A flat X-ray detector turns round a patient on a long tray. The tray's back is open in two large windows, with cables behind it, and needs a smooth cover.

Datum: the axis of rotation. The tray's back is a flat face 460 mm from it, 470 mm wide, from z = 20 to z = 783. At z = 130 a metal saddle ends, rounded to a radius of 514 mm about the axis; the cover should carry on its line. Cables run 488 mm from the axis as far as z = 300, then go through the tray.

An X-ray source turns independently outside all this, and its arm's inner face sweeps at 524 mm. A cable duct let into that face stands a little proud and sweeps at 522 mm, as far as z = 415. Nothing may touch either.

The cover carries no load but wiping, and should add little weight. No screw heads, please. Six a year.

Two circles set the shape: the saddle's at 514 mm and the source arm's at 524. I make the cover part of a cylinder of 513 mm radius, which meets the saddle's line within 1 mm and stays 10 mm inside the arm and 8 mm inside its duct.

The cylinder tilts by 3.6°, so the cover sinks from 54 mm above the tray at the saddle to about 15 at z = 755. It also narrows, from about 457 mm to 240. At z = 300 its inside still lies about 500 mm from the axis, clear of the cables.

Part of a cylinder releases from a one-sided tool without trouble, so I vacuum-form it in ABS. A 3 mm wall is enough for a skin that carries nothing. It is trimmed flat where it meets the tray and bonded there, which avoids screws. At the saddle a 1 mm seam hides small errors. The far end stays open, as a low slot. The outside is painted.

The part in CadQuery (millimetres):

```python
"""Detector belly."""

import math
import cadquery as cq

GLUE_LINE = 0.1
SEAM = 1

PRINT_WALL = 3
DETECTOR_SADDLE = 514
SADDLE_Z = (-90, 18, 130)
TRAY_X = (445, 460)
BELLY_TILT = 3.6
BELLY_END = 755
BELLY_AT = cq.Plane(
    origin=(0, 0, SADDLE_Z[2]),
    xDir=(0, 1, 0),
    normal=(-math.sin(math.radians(BELLY_TILT)), 0, math.cos(math.radians(BELLY_TILT))),
)

x0, z0 = TRAY_X[1] + GLUE_LINE, SADDLE_Z[2] + SEAM
block = (
    cq.Workplane("XY", origin=(x0, 0, z0))
    .box(600 - x0, 600, BELLY_END - z0, centered=(False, True, False))
)

belly = (
    cq.Workplane(BELLY_AT)
    .workplane(offset=-100)
    .circle(DETECTOR_SADDLE - 1)
    .circle(DETECTOR_SADDLE - 1 - PRINT_WALL)
    .extrude(900)
    .intersect(block)
)

result = belly
```
